On each side of a small aircraft a flat aerial blade has to be held under the main plate, yet come off for replacement. Take the aircraft's centre line and the plate's underside as datum. The plate ends at x 40 and offers M3 threads at x 33.5, 10 mm fore and aft. The blade is 5.6 mm thick; its tang reaches 23 mm down, with its inner edge at x 39 and its outer edge at x 61.5 at plate level, leaning out 15° upward. It has 2.7 mm holes at x 51.9, 5 down, and x 48.4, 18 down. Its cable leaves at the lower end. A radio fills the space up to x 18. The blade may be pushed sideways with 10 N at its tip, 81 mm above the plate's underside. 400 a year, outdoors.

To let the blade go in from outside and its cable out below, the bracket is a fork. Its slot is 5.8 mm wide, 0.1 mm over the blade on each side, between cheeks 3.1 mm thick. Two M2.5 screws with washers and nuts draw the cheeks in and grip the tang.

The fork is 27 mm high, which covers the whole tang. Its outer edge follows the blade's 15° lean. Behind the slot is an undivided web, 17 mm long and 12 thick. The 10 N push bends it with 10 × 81/(16.9 × 12²/6) = 2 MPa, little for printed ASA even across the layers.

A flange 28 mm long and 4 thick spreads the two M3 screws. The bracket is printed with the mounting face on the bed, so this face comes out flat.

The part in build123d (millimetres):

```python
"""Antenna bracket. A fork, open outward and below: some 50 N of each screw's 300 close its cheeks, and the rest grips the blade's tang."""

import math
from build123d import *

M25_CLEAR = 2.7
PRINT_M3_CLEAR = 3.4
FIN_LEAN = 15
FIN_W = 28
FIN_T = 5.6
FIN_FOOT = 61.5
TANG_INNER = 39
FORK_PLAY = 0.1
FIN_SCREW_IN = 8
FIN_SCREW_ROWS = (-5, -18)
BRACKET_T, BRACKET_H, BRACKET_FLANGE, BRACKET_INNER = 12, 27, 4, 22
BRACKET_HOLES = [(33.5, -10), (33.5, 10)]


def outline(corners, plane=Plane.XY):
    """A flat shape through corners (x, y) or (x, y, radius)."""
    with BuildSketch() as sketch:
        Polygon(*[corner[:2] for corner in corners], align=None)
        for x, y, radius in (corner for corner in corners if len(corner) == 3):
            fillet(sketch.vertices().sort_by_distance((x, y, 0))[0], radius)
    return plane * sketch.sketch


def circles(places, diameter, plane=Plane.XY):
    with BuildSketch() as sketch:
        with Locations(*places):
            Circle(diameter / 2)
    return plane * sketch.sketch


def fin_at(inward, z):
    return FIN_FOOT + z * math.tan(math.radians(FIN_LEAN)) - inward / math.cos(math.radians(FIN_LEAN)), z


FIN_SCREWS = [fin_at(FIN_SCREW_IN, z) for z in FIN_SCREW_ROWS]

with BuildPart() as bracket:
    extrude(outline([(BRACKET_INNER, 0), (BRACKET_INNER, -BRACKET_H, 2), (*fin_at(-1.5, -BRACKET_H), 1), fin_at(-1.5, 0)], Plane.XZ), BRACKET_T / 2, both=True)
    with BuildSketch():
        with Locations((BRACKET_HOLES[0][0], 0)):
            RectangleRounded(9, 28, 3)
    extrude(amount=-BRACKET_FLANGE)
    extrude(circles(BRACKET_HOLES, PRINT_M3_CLEAR), -BRACKET_FLANGE, mode=Mode.SUBTRACT)
    with Locations((TANG_INNER - FORK_PLAY, 0)):
        Box(FIN_W, FIN_T + 2 * FORK_PLAY, BRACKET_H, align=(Align.MIN, Align.CENTER, Align.MAX), mode=Mode.SUBTRACT)
    extrude(circles(FIN_SCREWS, M25_CLEAR, Plane.XZ), BRACKET_T / 2, both=True, mode=Mode.SUBTRACT)

result = bracket.part
```
